At the front of a sliding wafer tray sits the piece that a machine's gripper takes hold of, and which also carries the tray's two lid hinges. From the wafer's axis and the tray's top face, x right and y rearwards: the tray is 1 thick and ends at y −106. An M4 and an M3 screw come up through it at (−39, −101.7) and (17.5, −101.7), 5 and 3 long above the face.

The gripper closes on an upright rib 3.3 thick and 55 long, front face at y −111, and lays its pin in a 2.8 hole at x −39, 2.5 up. It pulls and pushes with 5 N. The hinges' leaves, 30 wide, lie 3.5 up at x ±17.5, from y −97.2 to −107.5, with M3 screws at y −102, 9 either side of each hinge's middle. A 4.9 rod stands at (40, −99). The next tray passes 11 above. We need 450 a year.

Three heights follow from the neighbours, and they can all be milled from one bar of 6061 as open steps.

The middle is 3.5 high, the level of the hinge leaves, and is tapped M3 right through for their screws. The left end rises to a pad of 5, which leaves 1.1 of metal above and below the gripper's 2.8 hole and gives the M4 screw its full length. Along the front stands the rib, 3.3 thick and 8 high. It leaves 3 under the next tray, and its back face clears the hinge leaves by 0.2.

Below the rib a lip, 1 deep, hangs in front of the tray's edge and ends flush with its underside. It squares the block and takes the gripper's push on the plate itself, so the two screws only see the pull. The right end stops at x 32.5, 5 short of the rod, with its front corner chamfered.

CAD program (OpenSCAD, mm):

```openscad
// Gripper block. A seat for the hinges, a pad at the left, a rib for the gripper and a lip against the plate's edge.

$fn = 96;

SIDES = [-1, 1];
TRAY = 212;
TRAY_T = 1;
GRIP_LEFT = -43.5;
GRIP_RIGHT = 32.5;
GRIP_FRONT = -111;
GRIP_BACK = -97.5;
GRIP_T = 3.5;
GRIP_C = 2;
PAD_RIGHT = -33;
PAD_H = 5;
RIB_LEFT = -23;
RIB_T = 3.3;
RIB_H = 8;
RIB_C = 0.6;
RIB_END_C = 1;
LIP_LEFT = -20.5;
GRIP_SCREWS = [[4, [-39, -101.7]], [3, [17.5, -101.7]]];  // thread, place
FINDER_D = 2.8;
FINDER_DEEP = 5;
HINGE_X = 17.5;
HINGE_Y = -95;
HINGE_PITCH = 18;
HINGE_REACH = 7;
HINGE_XS = [for (s = SIDES, k = SIDES) s * HINGE_X + k * HINGE_PITCH / 2];
eps = 0.01;

// A slab over the block's full depth, with its left corners chamfered.
module slab(right, height) {
    linear_extrude(height)
        polygon([
            [GRIP_LEFT + GRIP_C, GRIP_FRONT],
            [right, GRIP_FRONT],
            [right, GRIP_BACK],
            [GRIP_LEFT + GRIP_C, GRIP_BACK],
            [GRIP_LEFT, GRIP_BACK - GRIP_C],
            [GRIP_LEFT, GRIP_FRONT + GRIP_C]
        ]);
}

// The rib, chamfered around its top.
module rib() {
    width = GRIP_RIGHT - RIB_LEFT;
    translate([RIB_LEFT, GRIP_FRONT, 0])
        hull() {
            cube([width, RIB_T, RIB_H - RIB_C]);
            translate([RIB_C, RIB_C, 0])
                cube([width - 2 * RIB_C, RIB_T - 2 * RIB_C, RIB_H]);
        }
}

module lip() {
    translate([LIP_LEFT, GRIP_FRONT, -TRAY_T])
        cube([GRIP_RIGHT - LIP_LEFT, -TRAY / 2 - GRIP_FRONT, TRAY_T + GRIP_T]);
}

// A hole down through the whole block.
module hole(at, d) {
    translate([at[0], at[1], -TRAY_T - eps])
        cylinder(h = TRAY_T + RIB_H + 2 * eps, d = d);
}

difference() {
    union() {
        rib();
        slab(GRIP_RIGHT, GRIP_T);
        slab(PAD_RIGHT, PAD_H);
        lip();
    }

    // chamfer beside the rod
    translate([GRIP_RIGHT, GRIP_FRONT, -TRAY_T - eps])
        cylinder(h = TRAY_T + RIB_H + 2 * eps, r = RIB_END_C, $fn = 4);

    for (screw = GRIP_SCREWS)
        hole(screw[1], screw[0]);

    for (x = HINGE_XS)
        hole([x, HINGE_Y - HINGE_REACH], 3);

    translate([GRIP_SCREWS[0][1][0], GRIP_FRONT - eps, PAD_H / 2])
        rotate([-90, 0, 0])
            cylinder(h = FINDER_DEEP + eps, d = FINDER_D);
}
```
